This bracket hangs a distance sensor under the front edge of a small classroom robot's deck. Datum: middle of the deck's lower front edge; x across, y rearward, z up.

- Deck: 3 mm thick, two 8-32 screws at x ±31, y 10.
- Keep clear of two 8.2 mm screw heads under the deck at x ±44.45, y 24.15.
- Sensor case: 60.5 wide, 27.5 high, centred at z -26. It passes through the bracket from the front.
- Its ears, 10.5 mm round and 5.4 thick, seat on the front face at y 0, with 8-32 screws at x ±36, z -26.
- All screws are 12.7 long; nuts with washers are 3.9 high. A ring spanner 14 across must fit over the sensor's nuts, a socket over the deck's.
- Floor at z -76.
- A wall pushes the sensor rearward with 150 N.
- Dry classrooms; 200 a year.

The wall's 150 N decides the shape. It is PETG, printed face down so that the layers run along the face.

The face is 3.3 thick: with the 5.4 ear and 3.9 nut that makes 12.6 of the screw's 12.7. Each jamb beside the window is 9.75 wide and takes 75 N, 15.5 below the window's head. Bare, it would see 75 x 15.5 / 17.7 = 66 MPa, more than PETG stands. A 2 mm backing and a gusset thicken it there. They stop at the spanner's room, where the lever is only about 5 mm and the stress 22 MPa.

The deck tabs reach 38 back. They pivot 28 behind their screws, so the two screws share 150 x 26 / 28 = 139 N. Ribs 10 deep stiffen the tabs. Their outer edges taper, because a straight edge at x 41.5 would run into the screw heads, which begin at 40.4.

The part in FreeCAD (millimetres):

```python
"""Sensor mount. Origin: the middle of the top front edge."""

import FreeCAD as App
import Part
from FreeCAD import Vector

SIDES = (1, -1)  # left, right
UNC_HOLE = 4.5
SPANNER_R = 7.2
PLATE_Z = 76
PLATE_FRONT = -58
BRACKET_H = 51
FACE_W, FACE_T, FACE_R = 83, 3.3, 10  # sensor mount
FACE_WINDOW = (63.5, 30, 65.5)  # width, sill, head
FACE_HOLE = (31, -48)
TAB_W, TAB_T, TAB_L, TAB_KNEE, TAB_TIP = 21, 5, 38, 15, 10  # the tabs reach 28 behind their screws, to lessen the pull of a knock on them
TAB_RIB_T, TAB_RIB_H = 3.8, 10
FACE_BACKING, JAMB_GUSSET_T = 2, 6.5  # they stiffen the window's jambs against a knock on the sonar
SONAR_Z = 50
SONAR_EAR_X, SONAR_EAR_D = 36, 10.5

X, Y, Z = Vector(1, 0, 0), Vector(0, 1, 0), Vector(0, 0, 1)


def pair(x, y):
    return [(s * x, y) for s in SIDES]


def prism(points, direction):
    return Part.Face(Part.makePolygon(points + points[:1])).extrude(direction)


def side_prisms(profile, middle, thickness):
    """A (y, z) profile, extruded along x about the middle, on both sides."""
    return [
        prism([Vector(s * middle - thickness / 2, y, z) for y, z in profile], X * thickness)
        for s in SIDES
    ]


width, sill, head = FACE_WINDOW
outer, inner, backed = FACE_W / 2, FACE_W / 2 - TAB_W, PLATE_Z - SONAR_Z - SONAR_EAR_D / 2
ears = pair(SONAR_EAR_X, SONAR_Z - PLATE_Z)
screws = pair(FACE_HOLE[0], FACE_HOLE[1] - PLATE_FRONT)

face = Part.makeBox(FACE_W, FACE_T, BRACKET_H, Vector(-outer, 0, -BRACKET_H))
corners = [
    e for e in face.Edges
    if abs(e.CenterOfMass.z + BRACKET_H) < 1e-3 and abs(e.CenterOfMass.y - FACE_T / 2) < 1e-3
]
face = face.makeFillet(FACE_R, corners)
face = face.cut([Part.makeCylinder(UNC_HOLE / 2, FACE_T, Vector(x, 0, z), Y) for x, z in ears])

backing = Part.makeBox(
    FACE_W - 2 * FACE_BACKING, FACE_BACKING, backed, Vector(FACE_BACKING - outer, FACE_T, -backed)
)
window = Part.makeBox(
    width, FACE_T + FACE_BACKING, head - sill, Vector(-width / 2, 0, sill - PLATE_Z)
)
mount = face.fuse(backing).cut(window).removeSplitter()

# gussets down the jambs
gussets = side_prisms(
    [(FACE_T, -TAB_T), (FACE_T, -backed), (FACE_T + FACE_BACKING, -backed), (TAB_KNEE, -TAB_T)],
    outer - JAMB_GUSSET_T / 2,
    JAMB_GUSSET_T,
)
mount = mount.fuse(gussets).removeSplitter()

# a spanner reaches the sonar's nuts
mount = mount.cut([Part.makeCylinder(SPANNER_R, TAB_KNEE, Vector(x, FACE_T, z), Y) for x, z in ears])

# a socket reaches the tabs' nuts
socket_r = FACE_HOLE[1] - PLATE_FRONT - FACE_T - 0.05
mount = mount.cut([Part.makeCylinder(socket_r, BRACKET_H, Vector(x, y, -TAB_T), -Z) for x, y in screws])
mount = mount.removeSplitter()

tab = prism(
    [
        Vector(inner, 0, 0),
        Vector(outer, 0, 0),
        Vector(outer, TAB_KNEE, 0),
        Vector(inner + TAB_TIP, TAB_L, 0),
        Vector(inner, TAB_L, 0),
    ],
    -Z * TAB_T,
)
tip = Vector(inner + TAB_TIP, TAB_L, -TAB_T / 2)
tab = tab.makeFillet(4, [e for e in tab.Edges if e.CenterOfMass.distanceToPoint(tip) < 1e-3])
holes = [Part.makeCylinder(UNC_HOLE / 2, TAB_T, Vector(x, y, 0), -Z) for x, y in screws]
tabs = [t.cut(holes) for t in (tab, tab.mirror(Vector(0, 0, 0), X))]

# ribs over the sonar
ribs = side_prisms(
    [(0, 0), (0, -TAB_RIB_H), (TAB_KNEE, -TAB_RIB_H), (TAB_L, -TAB_T), (TAB_L, 0)],
    inner + TAB_RIB_T / 2,
    TAB_RIB_T,
)
mount = mount.fuse(tabs).removeSplitter()
mount = mount.fuse(ribs).removeSplitter()

result = mount
Part.show(result)
```
